A fitter must open this lid over a meter terminal with a fingernail, and seal it shut with wire; it stays on the V-0 housing when open, and 60,000 are needed a year. Measured from the middle of its hinge axis, the housing offers two 3.4 mm round seats, 14.7 to 16.7 mm to each side, with 2.2 mm throats that open upward; side walls at ±14.7 mm; a ledge 19.4 mm inward and 1.4 mm up; and a rounded catch with 40° ramps, its crest 18.2 mm inward and 6.6 mm down. A nail notch 14 mm wide, which starts 21.3 mm inward, cuts through the middle of the ledge and leaves room for the snap. The sealing wire enters through the side walls 15.8 mm inward and 0.2 mm down, over a shelf 1.6 mm down that ends 14.8 mm inward at the live terminal's well, and the open lid comes to rest on a sill edge 3.2 mm outward and 7.2 mm down.

Hinge, latch and seal all go into one injection moulding in flame-retardant polycarbonate, parted through the pivots. One slide frees the snap's bead.

The lid is 29 mm wide, which leaves 0.2 mm at each side wall, and its top is 1.7 mm thick. The 3.2 mm pivots have flats 2.4 mm apart. Held upright, the lid clicks through the 2.2 mm throats; folded down, its full pivot width can't pass them. It opens about 223°.

The snap tongue is 8 mm wide and 0.9 mm thick, with its root rounded to a 0.5 mm radius and its bead 9.1 mm below the lid's underside. The bead hooks 0.5 mm under the catch. As the lid swings up, the bead also moves inward, so the tongue must bend about 1.1 mm to pass the crest. Bending it that far takes about 5 N and strains a plain beam by 1.5 x 0.9 x 1.1 / 9.1² = 1.8%. A 1.2 mm tongue would take about 12 N and reach 2.4%, about the most that polycarbonate should bear in repeated use, and a sharp corner at its root would take it over. The thinner tongue leaves 0.6% for what its rounded root still adds. Snap life still needs a test.

Two square eyes pass the sealing wire. A skirt round each walls the wire off from the terminal; its side towards the terminal hangs 0.8 mm below the shelf.

CAD program (build123d, mm):

```python
"""Cover, shut. The middle of its hinge axis is at X 48.8, Y 0, Z 152.2; +X points outward and +Z up."""

from math import cos, radians, sin
from build123d import *

SMALL_DRAFT = 0.5
TERMINAL_X = 39.5
SEAL_X = 33
CHEEK_Y = 14.7
LEDGE_Z = 153.6
PIVOT_X = 48.8
PIVOT_Z = 152.2
PIVOT_L = 2
PIVOT_D = 3.2
PIVOT_FLATS = 2.4
PLAY = 0.2
SEAT_W = 11
SHELF_Z = 150.6
CREST_X = 30.6
CATCH_Z = 145.6
CATCH_R = 0.6
CATCH_RAMP = 40
POCKET_X = 32
CATCH_X = CREST_X - CATCH_R + CATCH_R / cos(radians(CATCH_RAMP))  # where the ramps would meet
COVER_X0, COVER_X1, COVER_T, COVER_CHAMFER = 29.9, 51.2, 1.7, 0.5
COVER_Y, COVER_TOP = CHEEK_Y - PLAY, LEDGE_Z + COVER_T
HEEL_X, HEEL_Z = 49.9, 150
EYE_W, EYE_Y = 2.3, 11.3
SKIRT_T, SKIRT_Z = 1.2, 149.8
TONGUE_X, TONGUE_T, TONGUE_W, TONGUE_R, HOOK = 31, 0.9, 8, 0.5, 0.5  # thin, and rounded at its root, to spare the plastic
BEAD_R = TONGUE_X - CREST_X + HOOK
BEAD_Z = CATCH_Z - (BEAD_R - (TONGUE_X - CATCH_X) * cos(radians(CATCH_RAMP))) / sin(radians(CATCH_RAMP))


def span(x0, z0, x1, z1, mode=Mode.ADD):
    """A rectangle between two corners, in the open sketch."""
    with Locations(((x0 + x1) / 2, (z0 + z1) / 2)):
        Rectangle(abs(x1 - x0), abs(z1 - z0), mode=mode)


# Snap tongue, drafted all round; it starts inside the lid, so that its root can be rounded in the sketch
tongue_mid, tip_z, root_z = TONGUE_X + TONGUE_T / 2, BEAD_Z - BEAD_R, LEDGE_Z + TONGUE_R
with BuildPart() as tongue:
    with BuildSketch(Plane.XZ):
        with Locations((tongue_mid, (LEDGE_Z + tip_z) / 2)):
            Trapezoid(TONGUE_T, LEDGE_Z - tip_z, 90 - SMALL_DRAFT, rotation=180)
        span(TONGUE_X - 2 * TONGUE_R, LEDGE_Z, TONGUE_X + TONGUE_T + 2 * TONGUE_R, root_z)
        fillet(vertices().sort_by_distance((tongue_mid, LEDGE_Z))[:2], TONGUE_R)
    extrude(amount=TONGUE_W / 2, both=True)
    with BuildSketch(Plane.YZ), Locations((0, (root_z + tip_z) / 2)):
        Trapezoid(TONGUE_W, root_z - tip_z, 90 - SMALL_DRAFT, rotation=180)
    extrude(amount=COVER_X1, mode=Mode.INTERSECT)

with BuildPart() as cover:
    with BuildSketch(Plane.XZ):
        Polygon((COVER_X0, COVER_TOP), (COVER_X0, LEDGE_Z), (PIVOT_X, LEDGE_Z), (PIVOT_X + PLAY, HEEL_Z),
                (HEEL_X, HEEL_Z), (COVER_X1, PIVOT_Z), (COVER_X1, COVER_TOP), align=None)
    extrude(amount=COVER_Y, both=True)
    with Locations((SEAL_X, -EYE_Y, LEDGE_Z), (SEAL_X, EYE_Y, LEDGE_Z)):
        Box(EYE_W, EYE_W, 2 * COVER_T, mode=Mode.SUBTRACT)
    chamfer(faces().sort_by(Axis.Z)[-1].edges(), COVER_CHAMFER)
    # Pivots with two flats
    with BuildSketch(Plane.XZ.offset(COVER_Y), Plane.XZ.offset(-COVER_Y)), Locations((PIVOT_X, PIVOT_Z)):
        Circle(PIVOT_D / 2)
        Rectangle(PIVOT_D, PIVOT_FLATS, mode=Mode.INTERSECT)
    extrude(amount=PIVOT_L, both=True)
    with BuildSketch(Plane.XZ.offset(COVER_Y - PIVOT_L), Plane.XZ.offset(-COVER_Y)):
        span(PIVOT_X - PIVOT_D / 2, PIVOT_Z, HEEL_X, LEDGE_Z)
    extrude(amount=PIVOT_L)
    # A skirt round each eye walls the sealing wire off from the terminal
    skirt_x, skirt_y = TERMINAL_X - SEAT_W / 2 + 2 * PLAY + SKIRT_T / 2, EYE_Y - EYE_W / 2 - SKIRT_T
    with BuildSketch(Plane.XZ.offset(skirt_y), Plane.XZ.offset(-COVER_Y)), Locations((skirt_x, (LEDGE_Z + SKIRT_Z) / 2)):
        Trapezoid(SKIRT_T, LEDGE_Z - SKIRT_Z, 90 - SMALL_DRAFT, rotation=180)
    extrude(amount=COVER_Y - skirt_y)
    with BuildSketch(Plane.XZ.offset(skirt_y), Plane.XZ.offset(-skirt_y - SKIRT_T)):
        span(POCKET_X + 2 * PLAY, SHELF_Z + 2 * PLAY, skirt_x, LEDGE_Z)
    extrude(amount=SKIRT_T)
    # The tongue's bead hooks under the catch's crest; it ends inside the tongue, to leave no undercut on the outward face
    add(tongue.part)
    with BuildSketch(Plane.XZ):
        with Locations((TONGUE_X, BEAD_Z)):
            Circle(BEAD_R)
        span(TONGUE_X - 2 * BEAD_R, BEAD_Z - 2 * BEAD_R, tongue_mid, BEAD_Z + 2 * BEAD_R, Mode.INTERSECT)
    extrude(amount=TONGUE_W / 2 - BEAD_R, both=True)

result = cover.part
```
